The camera head of a lab robot stands on a hollow pedestal between a base plate and a lid 166 mm above it. Both are fixed by four screws, 46 mm from the upright axis and 90° apart: M4 from below, M3 from above. A servo of 48 mm diameter hangs from the lid, 29 mm into the pedestal. Its 6 mm lead leaves the side and needs room out to 51 mm from the axis to bend down; the servo can be turned to any angle. A socket with an M12 × 1 thread, 7 mm long, goes in at one side, 45 mm above the base, on the line of a screw. The head weighs 7 kg and its drives jerk with 8 Nm. Two pedestals a year.

Square tube solves the lead. In a 100 mm tube with 8 mm walls the inside is 42 mm from the axis at the flats but 59 mm at the corners, so the servo is turned to point its lead into a corner. A round tube of the same size would leave only 42 mm all round.

The wall is 8 mm for the threads. The screws at 46 mm fall in the middle of each wall, where M4 keeps 2 mm of metal on both sides, and the socket's 7 mm thread finds its full length. For 7 kg and 8 Nm the section is far stronger than it needs to be.

So the part is 6061 stock sawn to 166 mm, drilled and tapped at both ends, with one M12 × 1 hole through a side. No welding or pocketing is needed.

The part in build123d (millimetres):

```python
"""Pedestal."""

import math
from build123d import *

LEAD_IN = 0.5
PITCH = {2: 0.4, 2.5: 0.45, 3: 0.5, 4: 0.7, 5: 0.8, 6: 1, 8: 1.25, 10: 1.5}
DRILL_POINT = 118
X = Vector(1, 0, 0)
Z = Vector(0, 0, 1)
PEDESTAL = 100
PEDESTAL_WALL = 8
PEDESTAL_CORNER = 3
PEDESTAL_H = 166
PEDESTAL_PORT_Z = 45


def polar(radius, angle, z=0):
    return Vector(radius * math.cos(math.radians(angle)), radius * math.sin(math.radians(angle)), z)


def circle_of(count, d, z=0, start=0):
    return [polar(d / 2, start + 360 * k / count, z) for k in range(count)]


def level(points, z):
    return [Vector(*list(p)[:2], z) for p in points]


SHARP = "only deburred"


def broken(steps, edge=LEAD_IN):
    """The outline (diameter, z) of a turned piece, as (radius, z) with its square outside corners chamfered, but for those that are marked SHARP."""
    points = [Vector(d / 2, z) for d, z, *_ in steps]
    sense = math.copysign(1, sum(a.cross(b).Z for a, b in zip(points, points[1:] + points[:1])))
    out = []
    for step, before, here, after in zip(steps, points[-1:] + points, points, points[1:] + points[:1]):
        a, b = before - here, after - here
        size = math.floor(10 * min(edge, a.length / 4, b.length / 4) + 1e-6) / 10
        square = abs(a.dot(b)) < 1e-6 and b.cross(a).Z * sense > 0 and here.X > 0 and SHARP not in step
        out += [here + a.normalized() * size, here + b.normalized() * size] if square and size else [here]
    return [(round(p.X, 4), round(p.Y, 4)) for p in out]


def section(steps, edge=LEAD_IN):
    """The half section of a turned piece, to revolve about z."""
    return Face(Wire.make_polygon([(r, 0, z) for r, z in broken(steps, edge)]))


def cut(spots, way, steps):
    """Takes a turned shape (diameter, depth) out of the piece at each spot, going in along way."""
    tool = Solid.revolve(section(steps, 0), 360, Axis.Z)
    add([Plane(spot, z_dir=way) * tool for spot in spots], mode=Mode.SUBTRACT)


def point_of(d):
    return d / 2 / math.tan(math.radians(DRILL_POINT / 2))


def through(spots, way, d, depth):
    cut(spots, way, [(0, 0), (d, 0), (d, depth), (0, depth)])


def tapped(spots, way, m, depth):
    """A blind thread, drilled three pitches deeper."""
    core, end = m - PITCH[m], depth + 3 * PITCH[m]
    cut(spots, way, [(0, 0), (m, 0), (m, depth), (core, depth), (core, end), (0, end + point_of(core))])


PEDESTAL_SPOTS = circle_of(4, PEDESTAL - PEDESTAL_WALL)

with BuildPart() as part:
    with BuildSketch():
        RectangleRounded(PEDESTAL, PEDESTAL, PEDESTAL_CORNER)
        Rectangle(PEDESTAL - 2 * PEDESTAL_WALL, PEDESTAL - 2 * PEDESTAL_WALL, mode=Mode.SUBTRACT)
    extrude(amount=PEDESTAL_H)
    tapped(PEDESTAL_SPOTS, Z, 4, 10)
    tapped(level(PEDESTAL_SPOTS, PEDESTAL_H), -Z, 3, 9)
    through([(PEDESTAL / 2, 0, PEDESTAL_PORT_Z)], -X, 12, PEDESTAL_WALL)  # tapped M12 x 1

result = part.part
```
